Twelve magnets are glued round the rotor of a small alternator. We need something round them that holds them even if all the glue fails.

The magnets' outer faces form a cylinder 77.2 mm across and 21.5 mm long. Each magnet weighs 5.85 g, with its centre of mass 37.1 mm from the axis. Size the part for 9,000 rpm, and allow 100 MPa in it.

Outside it is the stator, with a bore of 79 mm and twelve teeth. As these pass, the field at the rotor's surface pulses. The rotor must never touch them, but every tenth of a millimetre between magnet and tooth weakens the field. Cooling air enters the machine at up to 65 °C, and the winding close by runs about 80 K hotter than that.

The volume is 20,000 a year.

With the glue gone, each magnet pulls outward with 0.00585 × 0.0371 × 942² = 193 N at 9,000 rpm. Twelve of them stretch a closed band with 12 × 193 / 2π = 369 N.

A steel band would be strong enough, but the pulsing field would drive eddy currents in it and heat the magnets. Glass fibre in resin doesn't conduct. The winding close by reaches 65 + 80 = 145 °C. A class F resin, good for 155 °C, would have only 10 K in reserve, so the resin is class H, which is good for 180 °C. It is wound as tape straight onto the magnets, under tension, and cured there, so it fits their actual size and needs no press fit.

The band is 0.4 mm thick and covers the magnets' full length. Its section is 0.4 × 21.5 = 8.6 mm², which gives 43 MPa, plus about 3 MPa from its own mass. At half the thickness the stress would be near 90 MPa, with hardly any reserve under the 100 allowed.

Outside it measures 78 mm, which leaves 0.5 mm of air to the teeth.

The model, in CadQuery:

```python
"""Magnet sleeve."""

import cadquery as cq

CORE_L = 21.5
CORE_BORE = 79
AIR_GAP = 0.5
SLEEVE_T = 0.4
ROTOR_D, ROTOR_L = CORE_BORE - 2 * AIR_GAP, CORE_L
MAGNET_OUT_D = ROTOR_D - 2 * SLEEVE_T
bore = MAGNET_OUT_D
outside = ROTOR_D
length = ROTOR_L

result = cq.Workplane("XY").circle(outside / 2).circle(bore / 2).extrude(length)
```
